When a winch pays out empty rope, its pinion backs along the shaft's thread and must be stopped and driven. This part, fixed to the shaft, does both.

- Shaft: 14.9 mm.
- Datum: the end face of the pinion's hub with the brake shut. From it a quarter-circle dog stands 4 mm high, between 9.5 and 12 mm radius.
- The pinion must stop after turning 18°, which brings it 0.5 mm closer. It must not jam endwise.
- The thread's angular start varies from shaft to shaft, so the stop's angle is set on each winch.
- The pinion's side load bends the shaft. This bending falls steadily to nothing at 74 mm, in the far bush. Any hole across the shaft should sit where it is low.
- The far bush's flange begins at 67.7 mm.
- Driving torque: 20 Nm.
- Yearly need: 30,000.

A stop that met the pinion face to face would wedge on the thread. I give the collar a matching quarter-circle dog, 4 mm high and 24 mm across, so that the two meet side to side. Set 1 mm from the datum, its end stays free even when the pinion has come 0.5 mm closer. The dogs then overlap by 3.5 mm, and 20 Nm presses them at about 210 MPa.

A 4 mm spring pin fixes the collar. Near the dog its hole would weaken the shaft where it bends hard, so I make the collar 40 mm long and put the pin 34 mm along. The bending there is little more than half of that beside the dog.

The collar comes with its cross hole drilled. At assembly it is turned to the right angle and guides the drill through the shaft.

Behind the 24 mm head it necks down to 20 mm, the length of a stock pin. It is turned from free-cutting 11SMnPb30, milled, drilled and zinc plated.

The model, in CadQuery:

```python
"""Stop collar. z = 0 is the end of its dog, 1 mm from the datum; z points away from the pinion."""

import cadquery as cq

SHAFT_D = 15
DOG_H = 4
COLLAR_D, COLLAR_HEAD, COLLAR_NECK, COLLAR_L = 24, 8, 20, 40
PIN_D = 4
PIN_AT = 34
COLLAR_SIDE = [(COLLAR_NECK, COLLAR_L), (COLLAR_NECK, COLLAR_HEAD + 2), (COLLAR_D, COLLAR_HEAD), (COLLAR_D, 0)]


def turned(*outline):
    """A solid of revolution about z from (diameter, z) points."""
    return (
        cq.Workplane("XZ")
        .polyline([(d / 2, z) for d, z in outline])
        .close()
        .revolve(360, (0, 0, 0), (0, 1, 0))
    )


def round_dog():
    """What is milled from the end of a hub, above z = 0, to leave a dog in the fourth quadrant."""
    dog = cq.Workplane("XY").box(COLLAR_D, COLLAR_D, DOG_H, centered=False).translate((0, -COLLAR_D, 0))
    return cq.Workplane("XY").circle(COLLAR_D / 2 + COLLAR_D / 2).extrude(DOG_H).cut(dog)


pin_hole = cq.Workplane("YZ").center(0, PIN_AT).circle(PIN_D / 2).extrude(COLLAR_D, both=True)

result = (
    turned((SHAFT_D, 0), *COLLAR_SIDE[::-1], (SHAFT_D, COLLAR_L))
    .cut(round_dog())
    .cut(pin_hole)
)
```
